In a bag sealer, this bar presses a rubber strip evenly along a 305 mm weld that reaches 159 mm ahead of its swivel axis and 146 mm behind. The axis is a 4.8 mm sleeve across the arm, on which the bar must slide 4 mm and rock 2.5° each way, between guides 10.3 mm apart. Two springs, 8.5 mm across, bear on it 85 mm either side of the axis and 6 mm above it, around 4.2 mm pegs that dip up to 7 mm below that face. The strip is 10 mm wide and 2.8 mm thick, with its face 20.6 mm below the axis and a T-shaped foot 2.7 mm high, 5.4 mm wide at the neck and 7.4 mm at the head. Total force reaches 80 N; 50,000 bars a year.

Even pressure needs a stiff bar, and one constant section suits extrusion. I use 6063-T6, 10 mm wide and 23.8 mm high, hollow with 1.2 mm walls. If all 80 N came in at the middle, each 168 mm half would bend by wL⁴/8EI = 0.07 mm at its tip, which a rubber strip absorbs.

The bar is sawn to 336 mm, so it overlaps the weld by 9 mm at the front and more at the rear. An open T-groove along the bottom holds the strip: 5.2 mm at the lips, slightly tighter than the strip's neck, and 7.6 mm inside.

A slot 5 mm wide and 8.8 mm long is milled through both sides. With the 4.8 mm sleeve it gives exactly 4 mm of slide, and its ends are the stops. Two 5.5 mm holes in the top let the pegs dip inside as the bar rises.

CAD program (CadQuery, mm):

```python
"""Platen."""

import cadquery as cq

DECK_Z = 95
PIVOT_Z = 114.5
TAPE_T = 0.13
RIBBON_T = 0.1
CLOTH_T = 0.15
CLOTH_LIFT = TAPE_T + RIBBON_T
TRAVEL = 4
SWIVEL_Z = -2.5
SLEEVE_D = 4.8
PLATEN_L, PLATEN_W, PLATEN_WALL, PLATEN_TOP, PLATEN_SLOT, PAD_H = 336, 10, 1.2, 6, 5, 2.8
PAD_FACE = DECK_Z + CLOTH_LIFT + CLOTH_T - PIVOT_Z - SWIVEL_Z - TRAVEL
PLATEN_LOW = PAD_FACE + PAD_H
LIP_HALF = 2.6
LIP_TOP = PLATEN_LOW + PLATEN_WALL
TEE_HALF = 3.8
TEE_TOP = PLATEN_LOW + 3
PLATEN_R = 0.5
PLATEN_EDGE = [(TEE_HALF, TEE_TOP), (TEE_HALF, LIP_TOP), (LIP_HALF, LIP_TOP), (LIP_HALF, PLATEN_LOW),
               (PLATEN_W / 2, PLATEN_LOW), (PLATEN_W / 2, PLATEN_TOP)]
VOID_LOW, VOID_TOP = TEE_TOP + PLATEN_WALL, PLATEN_TOP - PLATEN_WALL
PEGS = (-85, 85)
PEG_HOLE = 5.5


def mirrored(edge):
    """All corners of a symmetric outline, from those on its right."""
    return [*edge, *[(-x, y) for x, y in reversed(edge)]]


void = (
    cq.Workplane("XY", origin=(0, 0, VOID_LOW))
    .box(PLATEN_L, PLATEN_W - 2 * PLATEN_WALL, VOID_TOP - VOID_LOW, centered=(True, True, False))
    .edges("|X")
    .fillet(PLATEN_R)
)

slot = (
    cq.Workplane("XZ")
    .center(0, -TRAVEL / 2)
    .slot2D(SLEEVE_D + TRAVEL, PLATEN_SLOT, 90)
    .extrude(PLATEN_W, both=True)
)

pegs = (
    cq.Workplane("XY", origin=(0, 0, PLATEN_TOP))
    .pushPoints([(x, 0) for x in PEGS])
    .circle(PEG_HOLE / 2)
    .extrude(-2 * PLATEN_WALL)
)

platen = (
    cq.Workplane("YZ")
    .polyline(mirrored(PLATEN_EDGE))
    .close()
    .extrude(PLATEN_L / 2, both=True)
    .edges("|X and (<Y or >Y)")
    .fillet(PLATEN_R)
    .cut(void)
    .cut(slot)
    .cut(pegs)
)

result = platen
```
